This part closes the rear half of a care robot's base, from near the floor up to its round body. With the floor and the robot's upright axis as datum, the body is a 182 mm radius barrel that begins at 124 mm height. The chassis's top face is at 89.8 mm, with 4.5 mm holes 112 mm to each side and 160 mm back, and 180 mm to each side and 70 mm back. The tyres reach 172 mm to each side and 125 mm high. A matching front half meets it at the axle. Outside, a glued rubber contact edge 20 mm high runs 60 degrees to each side of the rear, and its lead must come in. A round range sensor, 16 mm across and 13 mm long, looks rearward at 75 mm height. It sits on a 22 mm square board with two 3.2 mm holes on one diagonal, each 8 mm across and 8 mm up or down from the middle. Backing into a wall can press with 55 N, and the robot must turn inside a 600 mm circle. Five a year, painted and wiped clean.

The shape flows from a flattened octagon at the floor into a round barrel, and only five are made, so I print it in PA12 with a 3 mm wall, then fill and paint it. The half is about 400 mm wide and lies across the printer's diagonal.

It begins 30 mm above the floor. The wall stands upright to about 60 mm or more all round, which gives the rubber edge a flat band to stick to. At the sides it is 201 mm out, so 26 mm stay free beside the tyres low down and about 18 mm at their top. Above the knee it flares in to a rim that laps round the barrel with a 0.6 mm gap.

Four 11 mm bosses grow out of the wall and stand on the chassis. Their M4 inserts take screws from below, so none shows, and each carries about 55/4 = 14 N sideways. The push lands on the rubber edge, 48 mm below their feet, so it also pulls up the pair 70 mm back and presses down the pair 160 mm back, with 55 × 48/90/2 = 15 N on each boss. An M4 insert in PA12 holds many times that. The range sensor looks through a 16.6 mm hole and is screwed to two small posts. An 8 mm hole passes the edge's lead.

The model, in build123d:

```python
"""Rear skirt. z = 0 is the floor and the z axis is the robot's own; the rear is drawn toward -Y, then turned 45 degrees for the printer."""

import math
from functools import cache
from build123d import *

X, Y, Z = Vector(1, 0, 0), Vector(0, 1, 0), Vector(0, 0, 1)
SIDES = (1, -1)
INSERT_LENGTH = {3: 6, 4: 8, 5: 10}
WALL, SHELL_GAP = 3, 0.6
SKIRT_Z, SKIRT_SIDE, SKIRT_NOSE, SKIRT_CORNER, CORNER_ANGLE, PLAN_FULLNESS = 30, 201, 206, 220, 53, 24
SKIRT_ROWS = [(0, 99, 7, 122), (15, 99, 7, 122), (28, 97, 10, 124), (40, 86, 18, 128), (53, 80, 20, 136), (65, 82, 20, 147), (78, 86, 20, 158), (90, 88, 20, 162)]
PRINT_TURN = 45  # the half is drawn as it lies across the printer's diagonal
SKIRT_BOSSES = [(s * x, y) for s in SIDES for x, y in ((112, -160), (180, -70))]
BARREL_Z = 124
BARREL_R = 182
CREASE_Z = 360
CREASE_R = 185
NECK_Z, NECK_R, SHOULDER_ROUND = 421, 136, 260
CHASSIS_Z, CHASSIS_T = 85, 4.76
CHASSIS_TOP = CHASSIS_Z + CHASSIS_T
SONAR_Z = 75
SONAR_SET = 13
SONAR_D = 16
SONAR_SCREWS = [(s * 8, s * 8) for s in SIDES]
EDGE_Z = 32
EDGE_H = 20
EDGE_LEAD_ANGLE = 165
EDGE_HOLE = 8


def polar(r, angle, z=0):
    """A point at an angle from the front, counter-clockwise from above."""
    return Vector(r * math.sin(math.radians(angle)), -r * math.cos(math.radians(angle)), z)


def aim(at, way, across=None):
    """A place whose z points along way."""
    return Plane(Vector(at), x_dir=across, z_dir=Vector(way)).location


def between(rows, x):
    """The values at x on smooth curves through the rows, level at both ends."""
    k = max(i for i in range(len(rows) - 1) if rows[i][0] <= x)
    a, b = rows[k], rows[k + 1]
    h, t = b[0] - a[0], (x - a[0]) / (b[0] - a[0])

    def slope(i, c):
        if i in (0, len(rows) - 1):
            return 0
        p, q = ((rows[j + 1][c] - rows[j][c]) / (rows[j + 1][0] - rows[j][0]) for j in (i - 1, i))
        return 2 * p * q / (p + q) if p * q > 0 else 0
    return [(1 + 2 * t) * (1 - t) ** 2 * a[c] + t * (1 - t) ** 2 * h * slope(k, c) + t * t * (3 - 2 * t) * b[c] + t * t * (t - 1) * h * slope(k + 1, c) for c in range(1, len(a))]


def turned(*profile):
    """A round body from its half section (radius, z)."""
    with BuildPart() as body:
        with BuildSketch(Plane.XZ):
            Polygon(*profile, align=None)
        revolve(axis=Axis.Z)
    return body.part


def rod(d, z0, z1, bore=0):
    return turned((bore / 2, z0), (d / 2, z0), (d / 2, z1), (bore / 2, z1))


def brick(xs, ys, zs):
    (x0, x1), (y0, y1), (z0, z1) = sorted(xs), sorted(ys), sorted(zs)
    return Solid.make_box(x1 - x0, y1 - y0, z1 - z0, Plane((x0, y0, z0)))


@cache
def insert_hole(d):
    """The seat of a heat-set insert, with room below it for the screw's tip."""
    r, end = (d + 1) / 2, INSERT_LENGTH[d]
    return turned((0, 0), (r, 0), (r, -end), (d / 2 + 0.25, -end), (d / 2 + 0.25, -end - 2), (0, -end - 2))


def plan_radius(angle):
    """The skirt from above: an octagon with flowing corners."""
    faces = ((0, SKIRT_NOSE), (CORNER_ANGLE, SKIRT_CORNER), (90, SKIRT_SIDE), (-CORNER_ANGLE, SKIRT_CORNER), (180 - CORNER_ANGLE, SKIRT_CORNER))
    return sum((max(math.cos(math.radians(abs(angle) - a)), 0) / d) ** PLAN_FULLNESS for a, d in faces) ** (-1 / PLAN_FULLNESS)


@cache
def shoulder_centre():
    a, b = Vector(CREASE_R, CREASE_Z), Vector(NECK_R, NECK_Z)
    return (a + b) / 2 + Z.cross(b - a).normalized() * math.sqrt(SHOULDER_ROUND ** 2 - (b - a).length ** 2 / 4)


def skin_radius(z, depth=0):
    """The barrel's and shoulder's radius at a height, so deep under the skin."""
    barrel = BARREL_R + (CREASE_R - BARREL_R) * (z - BARREL_Z) / (CREASE_Z - BARREL_Z) - depth
    centre = shoulder_centre()
    return min(barrel, centre.X + math.sqrt((SHOULDER_ROUND - depth) ** 2 - (z - centre.Y) ** 2)) if z > CREASE_Z - 10 else barrel


def skirt_section(angle):
    """The skirt's wall in an upright cut: straight up, round the knee, along the flare, and blended into the barrel."""
    knee_z, round_l, top_z = between(SKIRT_ROWS, abs(angle))
    out, rim = plan_radius(angle), skin_radius(top_z) + SHELL_GAP
    knee, top = Vector(out, knee_z), Vector(rim + WALL, top_z)
    way = (top - knee).normalized()
    inward, flare = Z.cross(way) * WALL, knee + way * round_l
    inner_knee = Vector(out - WALL, knee_z + WALL * way.X / (1 + way.Y))
    with BuildLine() as section:
        Line((out, SKIRT_Z), (out, knee_z - round_l))
        Bezier((out, knee_z - round_l), knee, flare)
        Bezier(flare, top - way * 4, top, (rim + 1, top_z + 4))
        Polyline((rim + 1, top_z + 4), (rim, top_z + 4), (rim, top_z - 3), flare + inward)
        Bezier(flare + inward, inner_knee, (out - WALL, knee_z - round_l))
        Polyline((out - WALL, knee_z - round_l), (out - WALL, SKIRT_Z), (out, SKIRT_Z))
    return Plane((0, 0, 0), x_dir=polar(1, angle), z_dir=polar(1, angle).cross(Z)) * section.wire()


@cache
def half_skirt():
    """Half the skirt with its bosses. The skirt is parted at the axle to fit the printer"""
    with BuildPart() as half:
        add(Solid.make_loft([skirt_section(a) for a in range(-90, 91, 5)]))
        add(brick((-250, 250), (-SHELL_GAP / 2, 10), (0, 200)), mode=Mode.SUBTRACT)
        for place in SKIRT_BOSSES:
            boss = (Pos(*place) * rod(11, CHASSIS_TOP, 180)).cut(half.part)
            add(boss.solids().sort_by(Axis.Z)[0])
        with Locations([aim((x, y, CHASSIS_TOP), -Z) for x, y in SKIRT_BOSSES]):
            add(insert_hole(4), mode=Mode.SUBTRACT)
    return half.part


def on_diagonal(shape):
    with BuildPart() as piece:
        add(shape.rotate(Axis.Z, PRINT_TURN))
    return piece.part


SONAR = aim((0, SKIRT_NOSE - SONAR_SET, SONAR_Z), Y, X)
EDGE_LEAD = aim(polar(plan_radius(180 - EDGE_LEAD_ANGLE), EDGE_LEAD_ANGLE, EDGE_Z + EDGE_H / 2), Y, X)


@cache
def make_rear_skirt():
    """Half the skirt, with a seat for the rear range sensor and a hole for the switching edge's lead. Their places are given with the rear at +Y, and turned half round to suit the half as drawn"""
    sonar, lead_hole = (Rot(0, 0, 180) * place for place in (SONAR, EDGE_LEAD))
    with BuildPart() as skirt:
        add(half_skirt())
        for spot in SONAR_SCREWS:
            add(sonar * Pos(*spot) * rod(7, 0, SONAR_SET - 1))
            add(sonar * Pos(*spot) * rod(2.3, 0, SONAR_SET - 1.5), mode=Mode.SUBTRACT)
        add([sonar * rod(SONAR_D + 0.6, 0, 20), lead_hole * rod(EDGE_HOLE, -10, 5)], mode=Mode.SUBTRACT)
    return on_diagonal(skirt.part)


result = make_rear_skirt()
```
